- Carries a drone's motor upright on the end of an arm tube.
- Datum: where the motor's axis crosses the tube's axis.
- Motor: its foot is 55 mm across and lies 8 mm above the tube's axis. It has four M3 threads on a 25 mm circle, at 45° to the arm, and six 9 mm air openings, 21 mm out, one toward the arm. A 63 mm bell spins from 17 mm above the tube's axis.
- Tube: 26 mm outside, 0.6 mm wall, ending 30.5 mm from the motor's axis, with an open slot 3.1 x 8 mm in its underside.
- Three motor leads with 5 mm plugs pass from the tube up into the motor, through a rubber bush made for a 10 mm hole in a 3 mm wall.
- Loads: 23 N up and 0.55 N m about the motor's axis; 46 N down in a hard landing.
- Rain and downwash. 900 a year, changed by dealers.

The mount has to be light, since it sits at the arm's tip, and must come off without damage to a thin tube. It is milled from 6061 as a hollow disc with a slit sleeve.

- The disc is 69 mm across and 16 mm high, pocketed from below to a 1.6 mm deck and a 1 mm rim.
- The sleeve takes 53.5 mm of tube, so the motor's load spreads along the thin wall. It is 28.5 mm outside, which leaves 1.2 mm of metal and clears the bell by 2.7 mm.
- A keel under the sleeve carries two M3 pinch screws across a 1 mm saw slit. The grip is even, and nothing is drilled through the tube.
- A third M3 screw enters the tube's slot from below and keeps the motor upright.
- A 3 mm wall behind the tube has a 10 mm hole for the bush. The leads then turn up through one of a ring of six 11 mm openings; the other five feed air to the motor.

The model, in CadQuery:

```python
"""Motor mount."""

import math
import cadquery as cq

M3 = 3
M3_CLEAR = 3.4
LEAD_IN = 0.5
CLAMP_PLAY = 0.1  # of a tube in a slit bore, before the screws draw it shut
ROTOR_R = 625
ARM_D = 26
ARM_END = 594.5
MOUNT_D, MOUNT_H = 69, 16
SLEEVE_D, SLEEVE_MOUTH, SLEEVE_END = 28.5, -84, -29
MOUNT_DECK, MOUNT_WALL, POCKET_X, POCKET_CORNER_R = 1.6, 1, -27.5, 6
KEEL_Z, KEEL_W, KEEL_R = -20.5, 10, 2  # carries the pinch screws
PINCH_X, PINCH_Z, PINCH_SEAT, PINCH_HEAD_D = (-79, -69), -17, 4, 6.2
SLIT, SLIT_SAW_D, SLIT_END, SLIT_Z = 1, 40, -62, -31.5
LOCATOR_X, LOCATOR_Z, KEEL_END = -36.5, -17.5, -63  # seat of the locating screw
BORE_END, LEAD_HOLE_D = ARM_END - ROTOR_R, 10
MOTOR_PCD, AIR_HOLE_D, AIR_HOLE_R = 25, 11, 21  # four M3 on a 25 circle


def sleeve_section():
    """The round sleeve, drawn down to a keel by two tangents."""
    corner = cq.Vector(KEEL_W / 2 - KEEL_R, KEEL_Z + KEEL_R)
    lean = math.atan2(corner.y, corner.x) + math.acos((SLEEVE_D / 2 - KEEL_R) / corner.Length)
    normal = cq.Vector(math.cos(lean), math.sin(lean))
    crown = normal * (SLEEVE_D / 2)
    heel = corner + normal * KEEL_R
    return (
        cq.Workplane("YZ", origin=(SLEEVE_MOUTH, 0, 0))
        .moveTo(-crown.x, crown.y)
        .threePointArc((0, SLEEVE_D / 2), (crown.x, crown.y))
        .lineTo(heel.x, heel.y)
        .tangentArcPoint((corner.x, KEEL_Z), relative=False)
        .lineTo(-corner.x, KEEL_Z)
        .tangentArcPoint((-heel.x, heel.y), relative=False)
        .close()
    )


def disc_outline(radius, flat_x):
    half_flat = math.sqrt(radius**2 - flat_x**2)
    return (
        cq.Workplane("XY")
        .moveTo(flat_x, -half_flat)
        .threePointArc((radius, 0), (flat_x, half_flat))
        .close()
    )


def mount_pocket():
    return (
        disc_outline(MOUNT_D / 2 - MOUNT_WALL, POCKET_X)
        .extrude(MOUNT_H)
        .edges("|Z")
        .fillet(POCKET_CORNER_R)
        .translate((0, 0, -MOUNT_H / 2 - MOUNT_DECK))
    )


mouth = cq.Workplane("YZ", origin=(SLEEVE_MOUTH, 0, 0))
mount = (
    disc_outline(MOUNT_D / 2, SLEEVE_END)
    .extrude(MOUNT_H / 2, both=True)
    .union(sleeve_section().extrude(SLEEVE_END - SLEEVE_MOUTH))
    .cut(mount_pocket())
    .cut(mouth.circle((ARM_D + CLAMP_PLAY) / 2).extrude(BORE_END - SLEEVE_MOUTH))
    .cut(cq.Workplane("YZ", origin=(SLEEVE_MOUTH, 0, 0)).circle(LEAD_HOLE_D / 2).extrude(-SLEEVE_MOUTH))
)
# radii on the mouth face: keel corners, bore, sleeve
mount = mount.faces("<X").edges(cq.selectors.RadiusNthSelector(1)).chamfer(LEAD_IN)

# the slit runs out along the saw's rim
slit = (
    cq.Workplane("XZ")
    .center(SLEEVE_MOUTH, SLIT_Z)
    .slot2D(2 * (SLIT_END - SLEEVE_MOUTH) + SLIT_SAW_D, SLIT_SAW_D)
    .extrude(SLIT / 2, both=True)
)
mount = mount.cut(slit)

for x in PINCH_X:
    seat = (x, PINCH_SEAT, PINCH_Z)
    mount = (
        mount.cut(cq.Workplane("XZ", origin=seat).circle(PINCH_HEAD_D / 2).extrude(-SLEEVE_D))
        .cut(cq.Workplane("XZ", origin=seat).circle(M3_CLEAR / 2).extrude(PINCH_SEAT))
        .cut(cq.Workplane("XZ", origin=seat).circle(M3 / 2).extrude(SLEEVE_D, both=True))
    )

mount = mount.cut(
    cq.Workplane("XY", origin=(KEEL_END, 0, LOCATOR_Z - SLEEVE_D)).box(
        -KEEL_END, SLEEVE_D, SLEEVE_D, centered=(False, True, False)
    )
).cut(cq.Workplane("XY", origin=(LOCATOR_X, 0, 0)).circle(M3 / 2).extrude(-SLEEVE_D))

result = (
    mount.copyWorkplane(cq.Workplane("XY", origin=(0, 0, MOUNT_H / 2)))
    .pushPoints([(0, 0)])
    .hole(AIR_HOLE_D)
    .polarArray(AIR_HOLE_R, 0, 360, 6)
    .hole(AIR_HOLE_D)
    .polarArray(MOTOR_PCD / 2, 45, 360, 4)
    .hole(M3_CLEAR)
)
```
